The gym's name goes between a beam and the pull-up bar below it. The beam's flat underside is 75 mm wide; the bar is 32 mm round, with its top 151.5 mm lower, on the same centreline. The free length between the end fittings is 998 mm.

The name needs at least 350 x 120 mm and should be readable from both sides. Users also grip this bar, so leave at least 250 mm free at each end. The part should tie the bar to the beam, passing on a user's 1,500 N weight and 500 N sideways swing. We need 600 a year.

One upright rectangle on the centreline serves as both sign and tie. It is 151.5 mm high, to fill the gap, and 400 mm long. That is 50 mm more than the name needs, and leaves (998 − 400) / 2 = 299 mm of bar for each hand.

It is laser-cut from 5 mm S235. Strength does not decide the thickness: 1,500 / (400 × 5) is under 1 MPa, and the whole swing, acting at the bar's axis, would bend it with 500 × (151.5 + 16) / 1,667 = 50 MPa. Stitch welds along the top and bottom edges put less heat into the plate than full seams. The plate is powder coated with the frame, and both faces stay plain for the lettering.

The drawback is that nobody can close a hand round the middle 400 mm of the bar.

The part in CadQuery (millimetres):

```python
"""Name plate."""

import cadquery as cq

TUBE = 75
PLATE_T = 5  # the same sheet as the end fittings
BEAM_DROP = 125  # the beam's axis below the top of the frame; BAR_DROP is the bar's
BAR_DROP = 330
BAR_D = 32
NAME_L = 400
NAME_H = BAR_DROP - BAR_D / 2 - BEAM_DROP - TUBE / 2

result = cq.Workplane("XY").box(NAME_L, PLATE_T, NAME_H)
```
